The front end of a drone's battery has bare copper strips at different voltages. A flat insulator must cover them before foam and film go on. Measure from the middle of the face; x toward the leads' side, y up; mm.

- Face: 44.1 wide, 66.8 high, corner radius 10.7.
- Copper: one strip covers x ±15 from y -30.7 to 8, with a 7.8 hole at (0, -11.35). Another runs from y 14.7 to 30.7 and out to x 20.5, where its corners are rounded to 7.5.
- The black lead, 5 across, comes forward at (18.9, -11.35).
- The red lead is soldered to the upper strip near (17.5, 20), and a sense wire at (13.5, 17.5). Another sense wire is soldered to the lower strip at (13.5, 5).
- Up to three more sense wires, 1.2 each, come forward in a row at (0, 11.35) and at (0, -11.35).
- Silicone is later poured over x above 10.5, from y -16 to 27.
- 2,000 a year.

Every opening in this sheet is a chance of a short circuit, so each is kept small and lies either off the copper or where silicone will seal it.

The two wire holes are 4 mm, just enough for three wires in a row, which take about 3.8 mm. The lower one sits inside the strip's own 7.8 mm hole, and the upper one in the gap between the strips, so neither bares copper.

The openings that do bare copper are a 3 mm hole for the lower solder joint and a notch 8 mm high for the red lead and its sense wire. Both lie beyond x 10.5, under the silicone. A 5 mm notch lets the black lead past. The notches are open to the side, so the sheet slips over leads that are already in place.

The outline stays at least 0.5 mm inside the battery's. At the upper corner on the leads' side, a straight side above the red lead's notch has room for a radius of only about 8 mm. Such a corner would stand 0.4 mm out past the battery's own and press into the film. So the side leans inward there, from x 21.4 at the notch, and the corner has the 10.7 mm radius of the other three. It still covers the copper by 0.8 mm. The material is insulating card, 0.5 mm thick, tough enough to lie on strip edges, and one stroke of a steel-rule die cuts it.

CAD program (CadQuery, mm):

```python
"""Front sheet. Covers the front strips. Its openings over copper all lie under the silicone."""

import cadquery as cq

CELL_D = 21.4
CELL_PITCH = 22.7
SHEET_T = 0.5
SENSE_HOLE = 4
PACK_W, PACK_H = CELL_PITCH + CELL_D, 2 * CELL_PITCH + CELL_D
GROOVE_X = 18.9  # the groove between two cells, in which the black lead runs forward
PACK_WIRE = 5

END_HALF_W, END_HALF_H, END_R = (PACK_W - 1) / 2, (PACK_H - 1) / 2, CELL_D / 2  # the outline of sheets and pads
FRONT_TAP = (13.5, 5)  # where a sense wire is soldered to the lower strip


def groove_notch(x, half):
    low, high = -CELL_PITCH / 2 - half, -CELL_PITCH / 2 + half
    return [(END_HALF_W, low, 0.5), (x, low, 1.5), (x, high, 1.5), (END_HALF_W, high, 0.5)]


SENSE_HOLES = [(0, side * CELL_PITCH / 2) for side in (-1, 1)]

# Above the red lead's notch the side leans inward, which makes room for the full corner radius
window = [(END_HALF_W, 16, 0.5), (12.5, 16, 1.5), (12.5, 24, 1.5), (21.4, 24, 0.5), (19.1, END_HALF_H, END_R)]

# Corners x, y, radius
corners = [
    (-END_HALF_W, -END_HALF_H, END_R),
    (END_HALF_W, -END_HALF_H, END_R),
    *groove_notch(GROOVE_X - PACK_WIRE / 2, PACK_WIRE / 2),
    *window,
    (-END_HALF_W, END_HALF_H, END_R),
]

sheet = cq.Workplane("XY").polyline([(x, y) for x, y, _ in corners]).close().extrude(SHEET_T)
for x, y, r in corners:
    sheet = sheet.edges(cq.selectors.NearestToPointSelector((x, y, SHEET_T / 2))).fillet(r)

result = (
    sheet
    .faces(">Z").workplane(origin=(0, 0, SHEET_T))
    .pushPoints(SENSE_HOLES).hole(SENSE_HOLE)
    .faces(">Z").workplane(origin=(0, 0, SHEET_T))
    .pushPoints([FRONT_TAP]).hole(3)
)
```
